The plastic side cover of a surveying instrument gets scuffed along its front edge and lower rear corner when it is set down or brushed past, and needs a guard there. Measured from the crossing of the instrument's axes, the cover's flat face lies 92 mm out. It ends 39 mm in front and 56 mm behind, and from there the walls slope back to a rim 73 mm out. Keep clear of a raised knob panel that starts 29.5 mm in front and ends 135 mm below, a screw hole 154 mm below, and the foot of a handle 51 mm above. The knobs stand out to 108 mm. Sun, rain and -20 to +50 °C; 3,000 a year.

With the knobs reaching 108 mm, nothing thin can save them in a fall, so this part only guards the edge against scuffs. It can then be a low strip, 1.4 mm proud of the face.

I press it in EPDM, which stands sun and frost, in a closed mould that gives its back the exact curve of the cover. It is glued on, so the cover needs no holes that could leak.

The strip is one L. Its upright follows the front edge of the face, about 5 mm wide, and broadens to about 10 mm near the height of the tilting axis. It stops at 50.5 mm, just under the handle's foot. The lower arm is at first 5.5 mm high, from 141 to 146.5 mm below the axis, between knob panel and screw hole. It runs back and wraps round the rear corner almost to the rim.

From 25 mm behind the axis to its rear end, the arm is 25 mm high and reaches 166 mm below the axis. The cover's face runs on to there, so an arm of 5.5 mm throughout would leave the lowest 20 mm of that corner bare. The deep part stays clear of the screw hole, which lies 14 mm behind.

CAD program (FreeCAD, mm):

```python
"""Knob bumper."""

import math
import FreeCAD as App
import Part
from FreeCAD import Vector

REAR_Y, FRONT_Y, BOTTOM_Z = 64.5, -64, -170
SEAM_X = 72
FACE_X = 92
GASKET_T = 1
COVER_RIM = SEAM_X + GASKET_T
BUMPER_X = 73.5
SIDE = [(REAR_Y, BOTTOM_Z, 3), (REAR_Y, -25, 900), (59.5, 62, 15), (6.5, 67.5, 200), (-55, 66, 3), (FRONT_Y, -50, 900), (FRONT_Y, BOTTOM_Z, 15)]
COVER_ROWS = [(COVER_RIM, 0, 0, 0, 0), (81.5, 3.4, 1.7, 2.3, 0.6), (87, 5.6, 3.1, 7.5, 1.3), (90.3, 7, 4.4, 16, 2.2), (FACE_X, 8.4, 6, 25, 3.6)]
# Behind the screw hole the arm deepens, to guard the lowest part of the rear corner
BUMPER = [(25, -146.5, 3), (25, -166, 3), (70, -166), (70, -141), (-34, -141, 8), (-34, -52, 400), (-30, 50.5), (-35, 50.5), (-36.3, 20, 3), (-42, 14, 3), (-43.3, -18, 3), (-38, -24, 3), (-39.3, -52, 100), (-39.3, -146.5, 13)]


def sketch(x, corners):
    """The wire of a polygon with rounded corners, given as y, z across x."""
    spots, runs, edges = [Vector(x, c[0], c[1]) for c in corners], [], []
    for k, (p, corner) in enumerate(zip(spots, corners)):
        radius = corner[2] if len(corner) > 2 else 0
        if not radius:
            runs.append([p])
            continue
        a = (spots[k - 1] - p).normalize()
        b = (spots[(k + 1) % len(spots)] - p).normalize()
        half = math.acos(max(-1, a.dot(b))) / 2
        reach = radius / math.tan(half)
        middle = (a + b).normalize() * (radius / math.sin(half) - radius)
        runs.append([p + a * reach, p + middle, p + b * reach])
    for run, following in zip(runs, runs[1:] + runs[:1]):
        if len(run) > 1:
            edges.append(Part.Arc(*run).toShape())
        edges.append(Part.LineSegment(run[-1], following[0]).toShape())
    return Part.Wire(edges)


def inset(corners, by):
    """A polygon moved inward by one size for each side; its corner radii stay."""
    count = len(corners)
    spots = [Vector(c[0], c[1], 0) for c in corners]
    sense = math.copysign(1, sum(spots[k - 1].cross(spots[k]).z for k in range(count)))
    moved = []
    for k, (p, corner) in enumerate(zip(spots, corners)):
        a = (p - spots[k - 1]).normalize()
        b = (spots[(k + 1) % count] - p).normalize()
        turn = a.cross(b).z * sense
        p = p + (b * by[k - 1] - a * by[k]) * (1 / turn)
        moved.append((p.x, p.y, corner[2]))
    return moved


def cover_loft(rows):
    wires = [sketch(x, inset(SIDE, [rear, rear, top, top, front, front, bottom])) for x, rear, top, front, bottom in rows]
    return Part.makeLoft(wires, True, False, False, 8)


def make_battery_bumper():
    cover = cover_loft(COVER_ROWS)
    outline = Part.Face(sketch(BUMPER_X, BUMPER)).extrude(Vector(100 - BUMPER_X, 0, 0))
    return cover.translated(Vector(1.4, 0.8, 0)).common(outline).cut(cover)


shape = make_battery_bumper()

result = shape.mirror(Vector(0, 0, 0), Vector(1, 0, 0))
Part.show(result)
```
